A tool lift on a field robot has two arms that spread from a common pivot. A crank pushes them up from below through a pair of slotted lugs. This part joins lugs and arms. Distances are from the pivot axis, along the lift's centreline.

- Lie on top of the arms, which are 30 mm wide and spread 13° each. Their centres are 78 mm from the centreline at 308 mm, and 108 mm at 438 mm.
- Carry two lugs on its underside, 12 mm thick with 22 mm between them, reaching from 313 to 434 mm.
- Withstand an upward push of 13.5 kN, shared by the lugs, at the actuator's rated force; its peak force gives 16.9 kN.
- All joints are welded; outdoors.
- 2 a year.

The push tries to lift this part off the arms and bend it upward in the middle. I take the outer welds as its supports, about 92 mm from each lug. With half the push on each side, the moment is 6750 N × 92 mm = 621 N m.

A flat S355 plate 130 mm long and 10 mm thick has a section modulus of 2167 mm³, which gives 287 N/mm² against a yield of 355. The 16.9 kN peak gives 359, just past yield if the outer welds alone hold the plate, so that case is to be tested. At 8 mm the rated push alone would give 448, so the thinner plate fails.

The outline is a trapezium, 196 mm wide at the pivot end and 256 at the other, cut by laser. It follows the spread of the arms and stands nearly 5 mm outside them, which gives the fillet welds a ledge. Its length, from 308 to 438 mm, covers the lugs with 4 to 5 mm to spare at each end.

The model, in OpenSCAD:

```openscad
// Lift bridge.

$fn = 96;

// along the lift frame, and its width there
BRIDGE = [308, 438];
BRIDGE_W = [196, 256];
BRIDGE_T = 10;
CORNER_R = 5;

// A plate through corners (x, y), rounded to radius
module outlined(corners, thickness, radius) {
    linear_extrude(thickness)
        offset(r = radius)
            offset(delta = -radius)
                polygon(corners);
}

outlined([
    [BRIDGE_W[0] / 2, BRIDGE[0]],
    [BRIDGE_W[1] / 2, BRIDGE[1]],
    [-BRIDGE_W[1] / 2, BRIDGE[1]],
    [-BRIDGE_W[0] / 2, BRIDGE[0]]
], BRIDGE_T, CORNER_R);
```
